A battery cable is bolted to an alternator's rectifier on this part. Datum: the flat aluminium face on which it bears, z 0, measured along its axis toward the cable. Sizes in mm.

- The face is 17.8 across. The hole is reamed to 7.5 for the first 10, with a 0.4 chamfer at its mouth, then 7.2 as far as z 35.5.
- A loose metal terminal bush, 15 outside and 7 bore, sits from z 35.5 to 45.5 and should be centred.
- Outside it come a cable eye up to 3 thick and an M6 × 1 nut 5 high.
- The nut is tightened to 7 N m, which pulls with 5.8 kN. Nobody can hold the inner end while this is done.
- The place is damp and salty at times.
- Quantity: 200,000 a year.

At 5.8 kN the M6 thread's 20.1 mm² sees 290 MPa. Class 8.8 steel yields at 640 MPa, so I use 23MnB4, cold headed, hardened and zinc plated. Heading and rolling form it without cutting.

- The head is 14 mm across and 3 mm thick. It spreads the pull over about 100 mm² of aluminium, at 58 MPa.
- Under the head, 8 mm of straight knurl stands 7.7 mm over its crests. Pressed into the 7.5 mm hole, it stops the stud turning with the nut. The grip is to be tested against 7 N m.
- The plain shank is about 6.8 mm across and clears the 7.2 mm hole.
- A second knurl, 6.9 mm over its crests, centres the bush.
- The length under the head is 55 mm, which leaves 9.5 mm beyond the bush for the eye and the nut. The thread is 10.5 mm long, so it starts just inside the bush.

The part in CadQuery (millimetres):

```python
"""Output stud. Z is 0 where the head bears and falls toward the cable, so the tip is at -55."""

import cadquery as cq

EDGE = 0.5  # radius or chamfer of outer edges
GRIP_HOLE = 7.5
THREAD_D, THREAD_L, STUD_L, STUD_CONE = 6, 10.5, 55, 1.2
KNURL_D, KNURL_L, KNURL_TEETH, KNURL_W, KNURL_DEPTH = 6.9, 9, 14, 0.8, 0.3  # over the crests; centres the terminal bush
GRIP_D, GRIP_L = GRIP_HOLE + 0.2, 8  # over the crests of the knurl under the head, which bite into the aluminium
KNURL_RISE = 0.07  # the crests stand so far above the blank from which each knurl is rolled
HEAD_D, HEAD_H = 14, 3


def stud_profile(rise=KNURL_RISE):
    """Half section, from the tip to the top of the head. rise: of the knurls over the blank."""
    thread_end, shank, grip = THREAD_L - STUD_L, KNURL_D / 2 - KNURL_RISE, GRIP_D / 2 - KNURL_RISE + rise
    return [(0, -STUD_L), (THREAD_D / 2 - EDGE, -STUD_L), (THREAD_D / 2, EDGE - STUD_L), (THREAD_D / 2, thread_end),
            (shank + rise, thread_end + STUD_CONE), (shank + rise, thread_end + KNURL_L - EDGE), (shank, thread_end + KNURL_L),
            (shank, -GRIP_L - STUD_CONE), (grip, -GRIP_L), (grip, 0),
            (HEAD_D / 2, 0), (HEAD_D / 2, HEAD_H - EDGE), (HEAD_D / 2 - EDGE, HEAD_H), (0, HEAD_H)]


stud = cq.Workplane("XZ").polyline(stud_profile()).close().revolve(360, (0, 0, 0), (0, 1, 0))

for d, start, length in ((KNURL_D, THREAD_L - STUD_L, KNURL_L), (GRIP_D, 0, -GRIP_L - STUD_CONE)):  # straight knurls
    groove = (
        cq.Workplane("XY", origin=(0, 0, start))
        .polyline([(0, 0), (2 * KNURL_DEPTH, -KNURL_W), (2 * KNURL_DEPTH, KNURL_W)])
        .close()
        .extrude(length)
        .val()
    )
    grooves = (
        cq.Workplane("XY")
        .polarArray(d / 2 - KNURL_DEPTH, 0, 360, KNURL_TEETH)
        .eachpoint(lambda loc: groove.moved(loc), True)
    )
    stud = stud.cut(grooves)

result = stud
```
